- Limits the travel of a robot's elbow joint and marks its zero. It turns with the forearm.
- Angles count from straight ahead, positive upward, at zero; radii from the joint's axis.
- Mounting: a flat reducer flange round a raised collar of radius 62. M6 threads at radius 67.5, at 0, 22.5 and 45°. Two 6 mm pins, 8 proud, at 11.25° (round) and 33.75° (relieved) on that radius.
- On the upper arm stands a fixed block: radii 70 to 104, angles -107 to -78°, its face 2 from the flange. Inside radius 70 the arm's hub faces the flange at a distance of 14.
- The forearm turns 200° up and 70° down from zero. Contact must come a little later, at either end.
- The upper arm has an 8 mm pin hole at radius 83, 23°.
- The drive can push with 412 N m. 800 needed a year.

Here the plate's own ends can be the stops, since the fixed block reaches almost down to the flange. The ends take the blows, so I use C45 rather than mild steel, laser-cut with the holes made on the mill.

The sector runs from -5 to 50°. Going down 70° brings one end to -75°, and going up 200° brings the other to -110°, so 3° are left to the block at both ends.

With 12 of thickness and an outer radius of 89, it meets the block over 19 by 10 mm. 412 N m at 79.5 mm is 5.2 kN, or 27 MPa there. As the blow lands to one side of the round pin, I estimate up to 7 kN on that pin: 7,000 / (6 × 8) = 146 MPa on the plate.

The inner radius of 62.5 clears the collar by 0.5. Counterbores 7 deep sink the M6 heads, as the arm's hub passes only 2 from the plate. The screw holes are 6.6, which leaves an M6 screw 0.3 all round once the pins hold the plate; 6.2 would leave only 0.1, too little for the errors in place of threads, pins and holes together. The reamed zero hole leaves a rim of only 2, enough for a pin that carries no load.

The model, in build123d:

```python
"""J3 sector, the stop plate of the elbow joint.

Y is the joint's axis, X points straight ahead and Z up. The reducer flange's face lies at y = -76, and the plate on its -Y side.
"""

import math
from dataclasses import dataclass
from build123d import *

CUT = Mode.SUBTRACT
WAYS = {"+X": (1, 0, 0), "-X": (-1, 0, 0), "+Y": (0, 1, 0), "-Y": (0, -1, 0), "+Z": (0, 0, 1), "-Z": (0, 0, -1)}


@dataclass(frozen=True)
class Cut:
    """A machined feature in a face that looks along `way` and lies at `level`; spots are in the two other coordinates."""
    name: str
    kind: str  # face, pad, rebate, slot, groove, back (faced from behind), seat, hole, ream or tap
    way: str
    level: float
    spots: list
    d: float  # of a pad: twice its corner radius; of a rebate: the width of the oval that it leaves
    depth: float  # of a face or pad: the stock above it
    cored: float = 0  # the bore that is there already
    size: tuple = ()  # of a pad; of a rebate or slot: its straight length
    sink: tuple = ()  # counterbore: diameter, depth
    place: Location = None  # of a slanted face, in which way, level and spots then count


@dataclass(frozen=True)
class Cycloidal:
    """The case's mounting face on z = 0, the motor above, the output below."""
    flange: float
    wide: float
    pilot: float
    collar: float
    circle: float
    screw: int
    carrier: float
    output: float
    bolt_circle: float
    bolt: int
    bolt_step: float
    pin_circle: float
    pin: float
    throw: float
    module: float
    eccentric: float


def polar(r, angle, centre=(0, 0)):
    return centre[0] + r * math.cos(math.radians(angle)), centre[1] + r * math.sin(math.radians(angle))


def ring(circle, count, first=0, centre=(0, 0)):
    return [polar(circle / 2, first + 360 * k / count, centre) for k in range(count)]


def both(v):
    return -v, v


def dowel_holes(way, level, spots, d, deep):
    return Cut("dowel holes", "ream", way, level, spots, d, deep + 0.5)


PITCH = {3: 0.5, 4: 0.7, 5: 0.8, 6: 1, 8: 1.25, 10: 1.5, 12: 1.75, 14: 2}
LEAD_IN = 0.5
RV_20 = Cycloidal(145, 20, 124, 12, 135, 6, 105, -38, 68, 10, 35, 100, 4, 0.9, 1, 22)
CASE_BOLTS = 16
IN_SECTOR = 8
J3_FACE = -56
J3_ZERO = polar(83, 23)
J3_BOLTS = ring(RV_20.circle, CASE_BOLTS)
J3_SECTOR_DOWELS = ring(RV_20.circle, CASE_BOLTS, 180 / CASE_BOLTS)[:2]
J3_SECTOR = (62.5, 89, -5, 50, 12)
J3_SECTOR_FACE = J3_FACE - RV_20.wide - J3_SECTOR[4]
J3_SECTOR_SCREWS = J3_BOLTS[:3]
J3_SECTOR_CUTS = [
    Cut("screw holes", "hole", "-Y", J3_SECTOR_FACE, J3_SECTOR_SCREWS, 6.6, J3_SECTOR[4], sink=(13, 7)),
    Cut("zero pin hole", "ream", "-Y", J3_SECTOR_FACE, [J3_ZERO], 8, J3_SECTOR[4] + 1),
    dowel_holes("+Y", J3_SECTOR_FACE + J3_SECTOR[4], J3_SECTOR_DOWELS, 6, IN_SECTOR)]


def point(way, level, spot):
    """The point at `level` along the axis of `way`, with `spot` as its two other coordinates."""
    k = "XYZ".index(way[-1])
    return Vector(*spot[:k], level, *spot[k:])


def on(way, level, spot=(0, 0)):
    """A place on a face: z along `way`."""
    return Plane(point(way, level, spot), x_dir=(0, 1, 0) if way[-1] == "X" else (1, 0, 0), z_dir=WAYS[way]).location


def across(axis, level):
    """The sketch plane square to an axis, with the two other coordinates as its own."""
    return {"X": Plane.YZ.offset(level), "Y": Plane.XZ.offset(-level), "Z": Plane.XY.offset(level)}[axis]


def outline(corners):
    """A sketch through corners (u, v) or (u, v, radius)."""
    with BuildSketch() as sketch:
        with BuildLine():
            Polyline(*[c[:2] for c in corners], close=True)
        make_face()
        for u, v, radius in (c for c in corners if len(c) == 3):
            fillet(sketch.vertices().sort_by_distance((u, v, 0))[0], radius)
    return sketch.sketch


def oblong(u0, u1, v0, v1, radius=0):
    return outline([(*c, radius) if radius else c for c in ((u0, v0), (u1, v0), (u1, v1), (u0, v1))])


def panel(centre, size, radius):
    return oblong(*[middle + half for middle, side in zip(centre, size) for half in both(side / 2)], radius)


def oval(centre, pitch, wide, slant=0):
    with BuildSketch() as sketch:
        with Locations(centre):
            SlotCenterToCenter(pitch, wide, rotation=slant) if pitch else Circle(wide / 2)
    return sketch.sketch


def sector(inner, outer, first, last):
    with BuildSketch() as sketch:
        Circle(outer)
        Circle(inner, mode=CUT)
        add(outline([(0, 0), polar(2 * outer, first), polar(2 * outer, last)]), mode=Mode.INTERSECT)
    return sketch.sketch


def prism(sketch, axis, start, end, mode=Mode.ADD, taper=0, edge=0):
    """Extrudes a sketch along an axis, with draft, and with a radius round its far end."""
    way = point(axis, math.copysign(1, end - start), (0, 0))
    with BuildPart(mode=Mode.PRIVATE) as feature:
        extrude(across(axis, start) * sketch, abs(end - start), dir=way)
        if taper:
            draft([f for f in feature.faces() if abs(f.normal_at().dot(way)) < 0.5], Plane(point(axis, start, (0, 0)), z_dir=way), taper)
        if edge:
            fillet(feature.faces().sort_by(Axis((0, 0, 0), way))[-1].edges(), edge)
    add(feature.part, mode=mode)


def spun(corners):
    """The solid of revolution of corners (radius, z) about Z."""
    with BuildPart(mode=Mode.PRIVATE) as feature:
        revolve(Plane.XZ * outline(corners), Axis.Z)
    return feature.part


def drilling(cut):
    """Diameter and full depth of the drill that opens a hole."""
    if cut.kind == "tap":
        return cut.d - PITCH[cut.d], cut.depth + 2 * PITCH[cut.d]
    return (round(cut.d - 0.2, 1), cut.depth + 1) if cut.kind == "ream" else (cut.d, cut.depth + 0.5)


def section_of(cut):
    """Half the section of what a round cut takes away, with its face on z = 0."""
    r = cut.d / 2
    if cut.kind == "face":
        return [(cut.cored / 2, 0), (r, 0), (r, cut.depth), (cut.cored / 2, cut.depth)]
    if cut.kind in ("groove", "back"):
        return [(cut.cored / 2, 0), (r, 0), (r, -cut.depth), (cut.cored / 2, -cut.depth)]
    if cut.kind == "seat":
        return [(0, 0), (0, -cut.depth), (r, -cut.depth), (r, -LEAD_IN), (r + LEAD_IN, 0)]
    drill, deep = drilling(cut)
    wide, step = cut.sink or (cut.d, cut.depth)
    mouth = [(drill / 2, -step), (wide / 2, -step), (wide / 2, 0)] if wide > drill else [(r, 0)]
    return [(0, 0), (0, -deep - drill / 2 * math.tan(math.radians(20))), (drill / 2, -deep), *mouth]


def machine(cuts):
    """Takes faces, seats and holes off the piece that is being built."""
    for cut in cuts:
        if cut.kind == "pad":
            with BuildPart(mode=Mode.PRIVATE) as stock:
                for spot in cut.spots:
                    prism(panel(spot, cut.size, cut.d / 2), cut.way[-1], cut.level, cut.level + sum(WAYS[cut.way]) * cut.depth)
            add((cut.place or Location()) * stock.part, mode=CUT)
        elif cut.kind == "slot":
            prism(oval(*cut.spots, *cut.size, cut.d, 90), cut.way[-1], cut.level + sum(WAYS[cut.way]), cut.level - sum(WAYS[cut.way]) * cut.depth, CUT)
        elif cut.kind == "rebate":
            inner, outer = [oval(*cut.spots, *cut.size, cut.d + more) for more in (0, 20)]
            prism(outer - inner, cut.way[-1], cut.level, cut.level - sum(WAYS[cut.way]) * cut.depth, CUT)
        else:
            tool = spun(section_of(cut))
            add([(cut.place or Location()) * on(cut.way, cut.level, spot) * tool for spot in cut.spots], mode=CUT)


sizes = J3_SECTOR
face = J3_SECTOR_FACE
cuts = J3_SECTOR_CUTS

with BuildPart() as plate:
    prism(sector(*sizes[:4]), "Y", face, face + sizes[4])
    machine(cuts)

result = plate.part
```
